In a robot's swinging wheel arm, this piece joins two upright cheeks and carries the block that clamps the wheel's axle. Measure from the axle's centre line and the arm's middle plane. The cheeks are 4 mm thick, with inner faces 44 mm apart, and begin 52 mm behind the axle. The clamp block is 38 x 54 mm, centred under the axle and 15 mm inboard, with its underside 17.5 mm below the axle line. Four M8 screws on 18 x 34 mm hold it, and two 5 mm dowels, 42 mm apart fore and aft, align it. A brake of 96 mm diameter round the axle starts 4 mm outboard of the middle plane. The wheel's middle is 57 mm outboard; it pushes up with 690 N in a shock, while the motor reacts with 15 N m. One part should serve both hands. We need 600 a year, for indoor use.

The brake decides the outline. Behind it the plate is 44 mm wide and fills the space between the cheeks; ahead of them it steps inboard and passes the brake with 1.5 mm to spare.

That leaves a neck about 28 mm wide, 48 mm behind the axle. In 10 mm plate, 690 N at 48 mm plus 15 N m make 48 N m, or 103 MPa. The wheel's offset twists the neck with 47 N m, which adds 64 MPa of shear. Together that is about 150 MPa, against a yield of 235 MPa for S235.

The thickness also gives the M8 threads their length, so no nuts are needed below. Two 20 mm tabs on each side locate the cheeks for welding. Threads and dowel holes are finished after welding, because its heat would move them. The dowel holes are 4.98 mm, a press fit. Everything goes straight through, so the plate is simply turned over for the other hand. It is laser-cut and finally zinc plated with the arm.

The part in CadQuery (millimetres):

```python
"""Drive web. Ahead of the cheeks it steps inward, past the brake, to carry the saddle, the block that clamps the axle; it is turned over for the left arm.

Drawn for the right arm: x runs outward from the arm's middle plane, y forward from the axle, and z up from the plate's underside, 27.5 mm below the axle line.
"""

import cadquery as cq

arm_x, arm_t = 158, 4                                # the arm's middle plane, from the robot's; the cheeks' thickness
drive_arm_w = 52
web_t = 10
web_rear = -116
drive_cheek_front = -52
brake_room = 1.5                                     # between the web and the brake
tab_l = 20
lead_in = 0.5
drive_tab_ys = (-100, -62)
saddle_x = 143
saddle_w = 38
saddle_l = 54
clamp_holes = [(x, y) for x in (-9, 9) for y in (-17, 17)]
dowel_tight = 4.98
saddle_dowel_ys = (-21, 21)


def rounded_plate(thickness, *corners):
    """A plate from (x, y) and (x, y, radius) corners."""
    plate = cq.Workplane("XY").polyline([c[:2] for c in corners]).close().extrude(thickness)
    for x, y, r in (c for c in corners if len(c) == 3):
        plate = plate.edges("|Z").edges(cq.selectors.NearestToPointSelector((x, y, thickness / 2))).fillet(r)
    return plate


drive_front = saddle_l / 2

half, inner, outer = drive_arm_w / 2 - arm_t, saddle_x - arm_x - saddle_w / 2, saddle_x - arm_x + saddle_w / 2 - brake_room
web = rounded_plate(
    web_t,
    (-half, web_rear), (half, web_rear), (half, drive_cheek_front), (outer, drive_cheek_front, 4), (outer, drive_front, 4), (inner, drive_front, 4),
    (inner, -drive_front, 10), (-half, drive_cheek_front - 5),
)
tabs = (
    cq.Workplane("XY")
    .pushPoints([(0, y) for y in drive_tab_ys])
    .rect(drive_arm_w - 1, tab_l)
    .extrude(web_t)
)
web = (
    web.union(tabs)
    .faces(">Z").workplane(origin=(saddle_x - arm_x, 0, 0))
    .pushPoints(clamp_holes).hole(8)
    .pushPoints([(0, y) for y in saddle_dowel_ys]).hole(dowel_tight)
    .edges(cq.selectors.RadiusNthSelector(0)).chamfer(lead_in)
)

result = web
```
